- Houses the spool of a five-port air valve, 2 to 10 bar, outdoors; 2,000 a year.
- Datum: spool axis at mid-length; x along it, y toward the actuator, z up; mm.
- Spool: 10 bore; lands 9.92; seals 2.15 deep at ±8.5, ±11.5, ±25.8 from its middle, which travels ±2.5.
- Covers at x ±30: M4 screws at (y, z) = (7.5, 14.7) and (-6, -14.7), y reversed on the left; each takes supply air at (0, -14.1).
- Plate at y 12: 6 mm outlets at x ±10, z 0; 6 mm hole at (x, z) = (15.3, 14.5) from the right exhaust, after its throttle; a plug with a 5.9 nose, 3.7 long, shuts that hole for 5/2 working, or the left outlet for 3/2; M5 screws pass at (-12, 16) and (12, -16).
- Top, z 27: G1/4 supply in the middle, G1/8 exhausts at (x, y) = (±20.5, 3.5).
- Front, y -12: M6 x 0.75 needles at (±19.5, 10.5) close 4 mm seats at y 5; M3 retaining screws at (±24.3, 8.3).
- Supply to outlet: at least a 5 mm bore by area.

The body has to join five ports around one sliding bore and carry pilot air to both ends. I saw it from 6061 extruded bar, 24 x 47, and machine it from six sides; every passage outside the bore is a straight drilling. It is anodised.

Ring galleries 4.4 wide sit at 0, ±10 and ±19.5, so at either end of travel one seal of each pair lies on plain bore. They are 13.4 in diameter: the room over a land is (13.4 - 9.92)/2 = 1.74, less than the seal's 2.15 depth, so a seal can't blow out. Ramps 1 long lead the seals back into the bore.

The outlets stop at 6.1 from the axis, inside the gallery but clear of the bore, and open about 23 mm² into it.

The two pilot drillings rise at 9.5° from the end faces. A level one would cut into the lower M5 hole on the right; the slant leaves a wall of about 0.84.

The model, in build123d:

```python
"""Body."""

from math import cos, radians, sin, tan
from build123d import *

DRILL_POINT = 140
LEAD_IN = 0.3  # chamfer that a seal or a sliding piece passes
BALL_GRIP = 0.1  # a plugged drilling is so much smaller than its ball
M3, M4, M5 = (3, 0.5), (4, 0.7), (5, 0.8)
G14, G18 = (13.16, 1.337), (9.73, 0.907)  # G1/4 and G1/8, ISO 228
NEEDLE_THREAD = (6, 0.75)
CLEAR = {M3: 3.4, M4: 4.5, M5: 5.5}
BODY_L, BODY_W, BODY_R = 60, 24, 1
BODY_TOP, BODY_BOTTOM = 27, -20
END_X, FACE_Y = BODY_L / 2, BODY_W / 2
NAMUR_X, NAMUR_Z = 24, 32  # M5 on 24 x 32, as in VDI/VDE 3845; the outlets here are closer than its ports
MOUNTS = [(-NAMUR_X / 2, NAMUR_Z / 2), (NAMUR_X / 2, -NAMUR_Z / 2)]
RECESS_W, RECESS_DEPTH = 10, 5.5
EXHAUST_X, EXHAUST_Y = 20.5, 3.5
MARKS = [(-24.7, 9.8), (-7, 9.8), (16.3, 9.8)]  # fields for the port numbers
MARK_D, MARK_DEPTH = 3.4, 0.5
THROTTLE_X, THROTTLE_Z, THROTTLE_D = 19.5, 10.5, 6.3
RETAINER_X, RETAINER_Z, RETAINER_SINK = 24.3, 8.3, 5.7  # the screw that keeps a needle in
TAPPING_Z, SMALL_BALL = -7, 2  # a cross drilling into the pilot air, closed by a ball
BORE = 10
GALLERY_D, GALLERY_W, RAMP_L, RAMP_H = 13.4, 4.4, 1, 0.55
PORT_FLOOR = 6.1  # ports end in their galleries, clear of the bore
OUTLET_X, OUTLET_D = 10, 6
REBREATHER, REBREATHER_DEPTH = (15.3, 14.5), 4  # x, z of the plug's seat for 5/2
LINK, LINK_DEPTH = (15.9, 15), 11  # from that seat into the right exhaust, behind its throttle
SUPPLY_D, SUPPLY_DEPTH, EXHAUST_DEPTH = 7, 11, 6.5
THROTTLE_PLAIN, THROTTLE_TAPPED, THROAT_D, THROAT_Y = 7, 15.6, 4, 5
RISER_Y, RISER_BALL, SPILL_X, SPILL_Y = 7.9, 4, 18.6, 2.8  # drillings to and from a throttle
PILOT_Z, PILOT_D, PILOT_DEPTH, PILOT_BALL = -14.1, 2.5, 29.6, 3
PILOT_SLANT = 9.5  # the pilot drillings rise from the end faces, over the lower mounting hole
COVER_SCREWS = [(7.5, 14.7), (-6, -14.7)]  # y, z; uneven, so that a cover fits one way up
COVER_TAPPED, RETAINER_TAPPED = 6.6, 8.5
AIRWAY_D = SMALL_BALL - BALL_GRIP
UP = (0, 0, 1)
DOWN = (0, 0, -1)
BACK = (0, 1, 0)
FRONT = (0, -1, 0)


def core_d(thread):
    """The tap drill of a thread."""
    return round((thread[0] - thread[1]) * 20) / 20


def drilled_for(thread, depth):
    """The depth of the tap drill under a blind thread."""
    return depth + 1.6 * thread[1]


def turned(outline, plane=Plane.XY, mode=Mode.ADD):
    """Revolves (radius, height) points about the plane's normal."""
    with BuildSketch(Plane(plane.origin, plane.x_dir, -plane.y_dir)) as section:
        with BuildLine():
            Polyline(outline, close=True)
        make_face()
    revolve(section.sketch, Axis(plane.origin, plane.z_dir), mode=mode)


def hole(at, way, d, depth, flat=False, sink=0):
    """A drilled hole, with the drill's point or a flat floor, and a 90 degree countersink."""
    point = 0 if flat else d / 2 / tan(radians(DRILL_POINT / 2))
    mouth = [(sink / 2, 0), (d / 2, (sink - d) / 2)] if sink else [(d / 2, 0)]
    turned([(0, 0), *mouth, (d / 2, depth), (0, depth + point)], Plane(at, z_dir=way), Mode.SUBTRACT)


def tapped(at, way, thread, depth, flat=False, sink=0):
    hole(at, way, core_d(thread), drilled_for(thread, depth), flat)
    hole(at, way, thread[0], depth, True, sink)


def groove(d, low, high, outside, beyond=None):
    """The (radius, height) points of a groove; beyond is the diameter after it, if that differs."""
    return [(outside / 2, low), (d / 2, low), (d / 2, high), ((beyond or outside) / 2, high)]


def screw_recesses(face, places, width, depth):
    """Recesses for screw heads, open to the nearer edge."""
    with BuildSketch(face) as slots:
        with Locations([(x, z + (width if z > 0 else -width)) for x, z in places]):
            SlotCenterToCenter(2 * width, width, rotation=90)
    extrude(slots.sketch, -depth, mode=Mode.SUBTRACT)


def pilot_drilling(side):
    """Where a pilot drilling enters an end face, and the way it runs."""
    return (side * END_X, 0, PILOT_Z), (-side * cos(radians(PILOT_SLANT)), 0, sin(radians(PILOT_SLANT)))


def make_body_bar():
    with BuildPart() as bar:
        with BuildSketch(Plane.YZ), Locations((0, (BODY_TOP + BODY_BOTTOM) / 2)):
            RectangleRounded(BODY_W, BODY_TOP - BODY_BOTTOM, BODY_R)
        extrude(amount=END_X, both=True)
    return bar.part


with BuildPart() as body:
    add(make_body_bar())
    # Spool bore; ramps lead the seals in and over the galleries
    r = BORE / 2
    wall = [(0, -END_X), (r + RAMP_H, -END_X), (r, RAMP_L - END_X)]
    for x in (-THROTTLE_X, -OUTLET_X, 0, OUTLET_X, THROTTLE_X):
        low, high = x - GALLERY_W / 2, x + GALLERY_W / 2
        wall += [(r, low - RAMP_L), *groove(GALLERY_D, low, high, BORE + 2 * RAMP_H), (r, high + RAMP_L)]
    turned([*wall, (r, END_X - RAMP_L), (r + RAMP_H, END_X), (0, END_X)], Plane.YZ, Mode.SUBTRACT)
    # Port 1, and the pilot air that is taken from it
    tapped((0, 0, BODY_TOP), DOWN, G14, SUPPLY_DEPTH, flat=True)
    hole((0, 0, BODY_TOP), DOWN, SUPPLY_D, BODY_TOP - PORT_FLOOR, flat=True)
    hole((0, 0, BODY_BOTTOM), UP, PILOT_BALL - BALL_GRIP, -BODY_BOTTOM - PORT_FLOOR)
    for at, way in map(pilot_drilling, (1, -1)):
        hole(Vector(at) - Vector(way), way, PILOT_D, PILOT_DEPTH + 1)
    hole((0, -FACE_Y, TAPPING_Z), BACK, AIRWAY_D, FACE_Y)
    # Outlets 2 and 4
    for x in (OUTLET_X, -OUTLET_X):
        hole((x, FACE_Y, 0), FRONT, OUTLET_D, FACE_Y - PORT_FLOOR, True, OUTLET_D + 2 * LEAD_IN)
    # For 3/2 the right outlet works, and its spent air refills the actuator's spring chamber from here
    hole((REBREATHER[0], FACE_Y, REBREATHER[1]), FRONT, OUTLET_D, REBREATHER_DEPTH, True, OUTLET_D + 2 * LEAD_IN)
    hole((LINK[0], FACE_Y, LINK[1]), FRONT, THROAT_D, LINK_DEPTH, flat=True)
    for side in (1, -1):
        # Exhaust: up the riser, through the needle's seat, up into port 3 or 5
        x = side * THROTTLE_X
        mouth = (x, -FACE_Y, THROTTLE_Z)
        hole((x, RISER_Y, BODY_BOTTOM), UP, RISER_BALL - BALL_GRIP, THROTTLE_Z - BODY_BOTTOM + 1)
        hole(mouth, BACK, THROAT_D, FACE_Y + RISER_Y + 1)
        hole(mouth, BACK, core_d(NEEDLE_THREAD), FACE_Y + THROAT_Y, flat=True)
        hole(mouth, BACK, NEEDLE_THREAD[0], THROTTLE_TAPPED, flat=True)
        hole(mouth, BACK, THROTTLE_D, THROTTLE_PLAIN, flat=True, sink=THROTTLE_D + 2 * LEAD_IN)  # chamfer for the O-ring
        hole((side * SPILL_X, SPILL_Y, BODY_TOP), DOWN, THROAT_D, BODY_TOP - THROTTLE_Z)
        tapped((side * EXHAUST_X, EXHAUST_Y, BODY_TOP), DOWN, G18, EXHAUST_DEPTH, flat=True)
        tapped((side * RETAINER_X, -FACE_Y, RETAINER_Z), BACK, M3, RETAINER_TAPPED, sink=RETAINER_SINK)
        for y, z in COVER_SCREWS:
            tapped((side * END_X, side * y, z), (-side, 0, 0), M4, COVER_TAPPED)
    screw_recesses(Plane.XZ.offset(FACE_Y), MOUNTS, RECESS_W, RECESS_DEPTH)
    for x, z in MOUNTS:
        hole((x, -FACE_Y, z), BACK, CLEAR[M5], BODY_W)
    for x, y in MARKS:
        hole((x, y, BODY_TOP), DOWN, MARK_D, MARK_DEPTH, flat=True)

result = body.part
```
